A robot's turning joint needs a piece that clamps the inner ring of its main bearing and gives the grease seal something to sit on. Distances are measured forward from the bearing's face.

1. Hub: Ø79.96, rising to Ø80.01 over the last 1 mm before the bearing. The piece slides over it.
2. Bearing: inner ring Ø80 bore, about Ø85 outside.
3. Yoke: flat face at 11 mm, pulled toward the bearing with up to 40 kN. A peeled shim, 0.5 mm nominal, takes up the lengths.
4. Fixed retainer: bore Ø84.4 from 0.5 to 4 mm, with 0.5 mm lead-ins. The piece turns inside it at up to 60°/s.
5. Seal: O-ring 81 × 1.5 mm, to run in that bore.

Twelve a year.

The space is a sleeve only 2 mm thick, and a seal groove has to be cut in it. That settles the material. Under the groove 0.88 mm of wall remains, or 224 mm² all round, and 40 kN gives 179 MPa there. That is the mean. The wall's middle lies 0.55 mm inside that of the full section, so the push bends it too, which can add about as much again at its surface. 7075 yields near 500 MPa, so it holds, with a margin of about 1.4.

The ring is 10.5 mm long, which leaves the 0.5 mm gap for the shim. Its bore of Ø80.04 slides over the hub. Outside it is Ø84 and runs 0.2 mm clear of the retainer.

The groove is 2 mm wide, with its middle 2.4 mm from the bearing, where the retainer's bore is cylindrical. Its root of Ø81.8 stretches the O-ring by 1% and squeezes the cord from 1.5 to 1.3 mm.

It is turned from tube, with bore, outside and groove in one chucking.

CAD program (build123d, mm):

```python
"""Preload ring. Clamps the inner ring of the crossed-roller bearing, whose preload is ground in; the shim is peeled 0.03 mm thicker than its gap, so the yoke clamps the stack before it seats on the hub.
The bearing's face is at z = -13, and forward is -z."""

from build123d import *

BREAK = 0.3
SLIP = 0.04
SHIM = 0.5
MAIN_BEARING = (80, 96, 8)  # crossed-roller bearing: bore, outside, width
HUB_D = MAIN_BEARING[0]
INNER_SHOULDER = 84
SEAL_ROOT = 81.8
SEAL_GROOVE = 2
SEAL_SET = 2.4
ROLL_CARTRIDGE_Z = 24  # from the yoke's flat face back to z = 0
ROLL_FRONT = -13


def drill(*groups):
    for h in groups:
        half = [(0, 0), (h.d / 2, 0), (h.d / 2, -h.depth)]
        if h.sink:
            half[1:2] = [(h.sink / 2, 0), (h.d / 2, (h.d - h.sink) / 2)]
        if h.counterbore:
            half[1:2] = [(h.counterbore[0] / 2, 0), (h.counterbore[0] / 2, -h.counterbore[1]), (h.d / 2, -h.counterbore[1])]
        if h.blind and h.kind != "drill":
            half += [(h.drill_d / 2, -h.depth), (h.drill_d / 2, -h.drill_depth)]
        half.append((0, -h.drill_depth - 0.3 * h.drill_d * h.blind))
        half = [(0, 0.5), (half[1][0], 0.5), *half[1:]]
        tool = Solid.revolve(Face(Wire.make_polygon([(r, 0, z) for r, z in half])), 360, Axis.Z)
        with Locations(*h.places):
            add(tool, mode=Mode.SUBTRACT)


def corners(profile):
    """(radius, z) of a turned profile of (diameter, z); a third number chamfers that corner."""
    points, out = [Vector(p[0] / 2, p[1]) for p in profile], []
    for i, p in enumerate(profile):
        here = points[i]
        out += [here + (points[j % len(points)] - here).normalized() * p[2] for j in (i - 1, i + 1)] if len(p) > 2 else [here]
    return [(p.X, p.Y) for p in out]


def half_section(profile):
    with BuildSketch(Plane.XZ) as sketch:
        add(Face(Wire.make_polygon(corners(profile))))
    return sketch.sketch


def turned(profile, *holes):
    with BuildPart() as piece:
        revolve(half_section(profile), Axis.Z)
        drill(*holes)
    return piece.part


def seal_groove(bearing_face):
    middle = bearing_face - SEAL_SET
    return [(INNER_SHOULDER, middle - SEAL_GROOVE / 2), (SEAL_ROOT, middle - SEAL_GROOVE / 2), (SEAL_ROOT, middle + SEAL_GROOVE / 2), (INNER_SHOULDER, middle + SEAL_GROOVE / 2)]


PRELOAD_FACE = SHIM - ROLL_CARTRIDGE_Z
PRELOAD_RING = [(HUB_D + SLIP, PRELOAD_FACE, BREAK), (INNER_SHOULDER, PRELOAD_FACE), *seal_groove(ROLL_FRONT), (INNER_SHOULDER, ROLL_FRONT, BREAK), (HUB_D + SLIP, ROLL_FRONT, BREAK)]

result = turned(PRELOAD_RING)
```
